An overhead hoist lifts our wafer box by a flange on its roof. The hoist needs SEMI E47.1: 142 mm square with edge notches, and a 35 mm centring cone in the top. Design load is 150 N upward, taken under the edges.

Origin on the box's vertical axis, level with the underside of its lowest ribs, y to the front. The flange's underside lies at z 332, and its top may reach z 345. The roof is at z 309.2 at y 35 and falls 1.5° to the rear. Two rails run from y -35 to 35. Their heads reach inward to x ±37.3, with undersides at z 313 that rise 0.7 mm to the rear and tops at 317; their stems start at x ±42. Roof ribs at x ±13 and ±20 end at z 313. A ramp on the centre line rises forward to z 308 and drops off at y -54.2. Fitting is from the rear, without tools, and must be reversible. 200,000 a year; washed in pure water.

The rails allow a part that slides in and clicks, so flange, neck and catch become one polycarbonate moulding. Ledges on the neck reach 4.4 mm under each rail head and follow its rise. Shoulders behind the rails stop the slide forward, and a central catch on an arm 8.8 mm wide drops in front of the ramp's 0.8 mm of overlap to stop it going back.

At the hoist, 75 N a side at the very edge acts 34 mm from the neck. On 96 mm of 3 mm plate that gives about 18 MPa, before I count the raised rim and the diagonal ribs on top. Small ribs below brace the plate against the neck.

The neck is hollow with 2.4 mm walls, because a solid one would sink and warp the flange. The walls thin to 1.4 mm at the corners of the two rear columns, and the floors beside the catch are 4.3 mm thick, so the first mouldings need a look there for sinks. The core draws out of it downward, while four slides shape its outside. The plate's underside rises slightly outward. The centring cone is a thin-walled cup, so that wall stays even.

The part in CadQuery (millimetres):

```python
"""Robot flange. Top flange of SEMI E47.1. Its ledges slide under the roof rails, and its catch drops in front of the roof's ramp."""

from math import radians, tan
import cadquery as cq

DRAFT = 0.6
PLAY = 0.2
DATUM = -0.7  # plane on which the load port's pins stand, 0.7 mm below the box's lowest ribs
MID_Z = DATUM + 166.5
WALL = 3.5
SEAL_Y = 139.5
BACK_Y = SEAL_Y - WALL
HALF_H, ROOF_SLOPE = 146, 1.5  # the box's half height at the back of its door frame, and the roof's fall in degrees
RIB_T = 2.4
RAIL_Y, RAIL_X, RAIL_Z = 35, (37.3, 42, 46.4), (313, 317)  # inverted L: head, stem and outside; under and over the head
FLANGE_W, FLANGE_CORNER, FLANGE_Z, FLANGE_T = 142, 13, (332, 336.5, 339.5), 3
NOTCH_DEPTH, NOTCH_OFFSET, CONE_D = 6, 50, 35
NECK_X, NECK_Y, NECK_T, COLUMN_R = 37, 48, 2.4, 10
NECK_RIBS = [(43.5, -20), (46, 5), (48.3, 30)]  # reach and place
POCKET_X, POCKET_Y, FINGER_X = 30, -22, (10, 17.8)
CATCH_W = 8.8
CATCH_Y = -54
CATCH_Z = 307.2


def level(z):
    return cq.Workplane("XY", origin=(0, 0, z))


def across(y):
    """Sketches in x and z, and extrudes to the rear."""
    return cq.Workplane("XZ", origin=(0, y, 0))


def beside(x):
    """Sketches in y and z, and extrudes to the right."""
    return cq.Workplane("YZ", origin=(x, 0, 0))


def both_sides(points):
    return [*points, *[(-x, y) for x, y in reversed(points) if x]]


def span(plane, u0, u1, v0, v1):
    """A rectangle by its limits."""
    return plane.moveTo((u0 + u1) / 2, (v0 + v1) / 2).rect(u1 - u0, v1 - v0)


def slope(angle):
    return tan(radians(angle))


def drafted(wire, height, taper):
    """A prism on a wire in the XY plane, with sharp corners all the way; a negative taper widens it."""
    end = wire.offset2D(-abs(height) * slope(taper), "intersection")[0]
    return cq.Solid.makeLoft([wire, end.translate(cq.Vector(0, 0, height))])


def roof_z(y):
    return MID_Z + HALF_H - (BACK_Y - y) * slope(ROOF_SLOPE)


def neck_plan(z, t=0):
    """The flange's neck, less t all round: round columns, two slanted walls, two fingers and a curved middle."""
    (inner, outer), column, rear = FINGER_X, POCKET_X + 1.3 + COLUMN_R - t, t - NECK_Y
    side, shoulder = NECK_X - t, -RAIL_Y - PLAY - t
    column_r, corner_r = COLUMN_R - 2 * t, 6 - t
    fingers = [
        (inner - 0.5 + t, POCKET_Y + 3 + t), (inner + t, rear), (outer - 0.5 - t, rear), (outer - t, POCKET_Y - 4 + 3 * t),
        (POCKET_X + t / 2, rear + 2 + t / 2), (POCKET_X + t / 2 + 0.1, rear)]
    return (
        level(z)
        .moveTo(*fingers[0])
        .polyline(fingers[1:], includeCurrent=True)
        .lineTo(column - column_r, rear)
        .tangentArcPoint((column_r, column_r))
        .lineTo(column, shoulder)
        .lineTo(side, shoulder)
        .lineTo(side, -rear - corner_r)
        .tangentArcPoint((-corner_r, corner_r))
        .lineTo(corner_r - side, -rear)
        .tangentArcPoint((-corner_r, -corner_r))
        .lineTo(-side, shoulder)
        .lineTo(-column, shoulder)
        .lineTo(-column, rear + column_r)
        .tangentArcPoint((column_r, -column_r))
        .polyline([(-x, y) for x, y in reversed(fingers)], includeCurrent=True)
        .threePointArc((0, POCKET_Y + t), fingers[0])
        .close()
    )


(under, line, top), half, (base, sill), foot = FLANGE_Z, FLANGE_W / 2, RAIL_Z, CATCH_Z
outline = (
    cq.Sketch()
    .rect(FLANGE_W, FLANGE_W)
    .vertices()
    .chamfer(FLANGE_CORNER)
    .reset()
    .push([(0, -half), (NOTCH_OFFSET, -half), (0, half), (half, 0), (-half, 0)])
    .regularPolygon(NOTCH_DEPTH, 4, mode="s")
    .reset()
)
rim = outline.faces().vals()[0].outerWire()
flange = level(line).placeSketch(outline).extrude(top - line, taper=2)
flange = flange.union(cq.Workplane(obj=drafted(rim, under - line - 1, -DRAFT).translate(cq.Vector(0, 0, line))))

# the underside rises outward
envelope = (
    level(under - 0.4)
    .rect(60, 60)
    .workplane(offset=0.6)
    .rect(FLANGE_W + 2, FLANGE_W + 2)
    .workplane(offset=top - under - 0.2)
    .rect(FLANGE_W + 2, FLANGE_W + 2)
    .loft(ruled=True)
)
flange = flange.intersect(envelope)

pockets = (
    cq.Sketch()
    .face(rim.offset2D(-FLANGE_T, "intersection")[0])
    .rect(2 * FLANGE_W, RIB_T, angle=45, mode="s")
    .rect(2 * FLANGE_W, RIB_T, angle=135, mode="s")
    .circle(CONE_D / 2 + FLANGE_T, mode="s")
    .clean()
)
for face in pockets.faces().vals():
    pocket = drafted(face.outerWire(), top - under, -2).translate(cq.Vector(0, 0, under + FLANGE_T))
    flange = flange.cut(cq.Workplane(obj=pocket))
flange = flange.edges(
    cq.selectors.BoxSelector((-half, -half, under + FLANGE_T - 0.05), (half, half, under + FLANGE_T + 0.05))
).fillet(0.8)
flange = flange.union(neck_plan(base).extrude(under - base + 1))

side = span(level(roof_z(-NECK_Y) + 0.4), POCKET_X - 0.8, NECK_X + 0.5, -NECK_Y + 0.1, -NECK_Y + RIB_T).extrude(base - roof_z(-NECK_Y))
ledge = []
for y, wedge in ((RAIL_Y, 0), (-RAIL_Y - 2, (2 * RAIL_Y + 2) * slope(DRAFT))):
    points = [(NECK_X - NECK_T, base - 3.5), (RAIL_X[1] - 0.3, base - 3.3), (RAIL_X[1] - 0.3, base - 0.2 + wedge),
              (NECK_X - 0.1, base - 0.1 + wedge), (NECK_X - 0.1, base + 1), (NECK_X - NECK_T, base + 1)]
    ledge.append(cq.Wire.makePolygon([cq.Vector(x, y, z) for x, z in points], close=True))
side = side.union(cq.Workplane(obj=cq.Solid.makeLoft(ledge)))
for reach, y in NECK_RIBS:
    side = side.union(span(beside(NECK_X - 1), y - RIB_T / 2, y + RIB_T / 2, sill, under + 1).extrude(reach - NECK_X + 1, taper=1))
for x, z in ((POCKET_X + 0.5, sill + 0.3), (CATCH_W / 2 + 3.2, sill + 4)):
    side = side.union(span(across(POCKET_Y + 3.5), CATCH_W / 2 + 0.6, x, base, z).extrude(POCKET_Y + 3.5 + NECK_Y, taper=DRAFT))
flange = flange.union(side).union(side.mirror("YZ"))

hollow = cq.Solid.makeLoft([neck_plan(base - 4, NECK_T).val(), neck_plan(under + 0.1, NECK_T + 0.25).val()])
flange = flange.cut(cq.Workplane(obj=hollow))

# centring cone for the hoist
flange = (
    flange
    .cut(cq.Workplane(obj=cq.Solid.makeCone(CONE_D / 2 + 0.5, CONE_D / 2 + 0.3, 6, cq.Vector(0, 0, line - 6))))
    .union(cq.Workplane(obj=cq.Solid.makeCone(CONE_D / 2 - 10, CONE_D / 2 + 1, 11, cq.Vector(0, 0, line - 11))))
    .cut(cq.Workplane(obj=cq.Solid.makeCone(CONE_D / 2 - 11, CONE_D / 2, 11, cq.Vector(0, 0, top - 11))))
)

catch = (
    beside(0)
    .polyline([
        (POCKET_Y + 1, sill + 0.3), (-NECK_Y - 1, sill), (-NECK_Y - 1, foot + 3.6), (CATCH_Y, foot + 1.2), (CATCH_Y, foot), (-NECK_Y + 0.5, foot),
        (-NECK_Y + 2, foot + 1.5), (-NECK_Y + 2.2, sill - 3), (POCKET_Y + 1, sill - 3)])
    .close()
    .extrude(CATCH_W, both=True)
)
front = cq.Wire.makePolygon(
    [cq.Vector(x, z, 0) for x, z in both_sides([(CATCH_W / 2 + 3, foot - 1), (CATCH_W / 2, foot + 3.5), (CATCH_W / 2, sill + 1)])],
    close=True,
)
flanks = drafted(front, POCKET_Y - CATCH_Y + 2, 1).moved(cq.Location(across(POCKET_Y + 1).plane))
flange = flange.union(catch.intersect(cq.Workplane(obj=flanks)))

result = flange
```
